This closes the top of a drone's flight controller. The datum is the centre of the circuit board's upper face, with y forward. The lower half of the case measures 38 x 58 mm, ends level with that face, and has a recess of 36.3 x 56.3 mm, 1.3 mm deep, inside its rim. Screws of 2.2 mm go down through the board at (±13, ±23). Sockets 4.25 mm high have their mouths at y = 25.5 (18.3 mm wide, 4.1 mm deep) and y = -25.5 (8.3 mm wide), and a finger must reach each plug's latch. A USB Micro-B plug 10.6 mm wide and 8.5 mm high enters from the right at y = 4, where the lower half is cut away to 3.4 mm below the datum. A 5 mm lamp stands at (-1.5, -16), and a light M3 marker sits on top at (2, 13). Five a year, indoors.

With openings on three sides and in the top, this shape suits powder printing in PA12, which needs no supports.

The lid rises 6.4 mm above the board under a 1.2 mm skin, so 5.2 mm stays free inside for the 4.25 mm sockets. A lip 1 mm deep drops into the lower half's recess with 0.3 mm of play all round and locates the lid.

Four bosses of 6.6 mm stand on the board and clamp it when the screws are tightened. The heads sink 3 mm into 4.8 mm counterbores, with 3.4 mm of nylon left beneath them.

At the front a bay 19 mm wide is cut 7.6 mm in, right through the roof, so a finger can press the latch. The rear bay is 12 mm wide. The USB opening is 12 mm wide and runs out through the edge of the roof. If it stopped 5 mm above the board, that and the 3.4 mm below would make 8.4 mm, 0.1 mm less than the plug's height and with no play at all. The lamp gets a 5.4 mm hole and the marker's screw a 3.4 mm one. The upper outer edges have a 2 mm chamfer.

CAD program (CadQuery, mm):

```python
"""Case lid. Its rim lies at z = 0, level with the top of the board."""

import cadquery as cq

PRINTED_M3 = 3.4
LID_MARKER = (2, 13)
ROTORS = {"front right": (1, 1, 88), "rear right": (1, -1, 90), "rear left": (-1, -1, 20), "front left": (-1, 1, 28)}  # side, end, blade angle
BOARD_T = 1.6
CASE_W = 38
CASE_L = 58
CASE_H = 13
CASE_R = 4
CASE_EDGE = 2
CASE_WALL = 2
CASE_SKIN = 1.2
LIP_W = 0.85
LIP_H = 1
LIP_PLAY = 0.3
CASE_SCREWS = (26, 46)
CASE_BOSS_D = 6.6
LID_HOLE = 2.6
HEAD_BORE = 4.8
HEAD_DEPTH = 3
FLIGHT_L = 53
FLIGHT_SEAT = 5
CASE_SPLIT = FLIGHT_SEAT + BOARD_T
LAMP_AT = (-1.5, -16)
LAMP_D = 5
USB_Y = 4
USB_W = 12
USB_H = 7  # out through the edge of the roof, which would stop the plug
GH_DEPTH = 4.1
FRONT_BAY, REAR_BAY = 19, 12  # open bays in the ends of the case, where a finger reaches the latch of each plug
SOCKET_Y = FLIGHT_L / 2 - 1
MIN = (True, True, False)
QUARTERS = [(side, end) for side, end, _ in ROTORS.values()]
CASE_HOLES = [(side * CASE_SCREWS[0] / 2, end * CASE_SCREWS[1] / 2) for side, end in QUARTERS]

height = CASE_H - CASE_SPLIT
lip = (
    cq.Workplane("XY", origin=(0, 0, -LIP_H))
    .box(CASE_W - 2 * (LIP_W + LIP_PLAY), CASE_L - 2 * (LIP_W + LIP_PLAY), LIP_H, centered=MIN)
    .edges("|Z")
    .fillet(CASE_R - LIP_W - LIP_PLAY)
)
room = (
    cq.Workplane("XY", origin=(0, 0, -LIP_H))
    .box(CASE_W - 2 * CASE_WALL, CASE_L - 2 * CASE_WALL, LIP_H + height - CASE_SKIN, centered=MIN)
    .edges("|Z")
    .fillet(CASE_R - CASE_WALL)
    .faces(">Z")
    .edges()
    .chamfer(1)
)
bosses = cq.Workplane("XY").pushPoints(CASE_HOLES).circle(CASE_BOSS_D / 2).extrude(height - CASE_SKIN)

lid = (
    cq.Workplane("XY")
    .box(CASE_W, CASE_L, height, centered=MIN)
    .edges("|Z")
    .fillet(CASE_R)
    .faces(">Z")
    .edges()
    .chamfer(CASE_EDGE)
    .union(lip)
    .cut(room)
    .union(bosses)
    .faces(">Z")
    .workplane(origin=(0, 0, height))
    .pushPoints(CASE_HOLES)
    .cboreHole(LID_HOLE, HEAD_BORE, HEAD_DEPTH)
    .pushPoints([LAMP_AT])
    .hole(LAMP_D + 0.4)
    .pushPoints([LID_MARKER])
    .hole(PRINTED_M3)
)
for end, bay, back in ((1, FRONT_BAY, SOCKET_Y - GH_DEPTH), (-1, REAR_BAY, SOCKET_Y)):
    lid = lid.cut(
        cq.Workplane("XY", origin=(0, end * CASE_L / 2, -LIP_H)).box(bay, CASE_L - 2 * back, CASE_H, centered=MIN)
    )
lid = lid.cut(
    cq.Workplane("XY", origin=(CASE_W / 2, USB_Y, -LIP_H)).box(2 * CASE_WALL + 1, USB_W, LIP_H + USB_H, centered=MIN)
)

result = lid
```
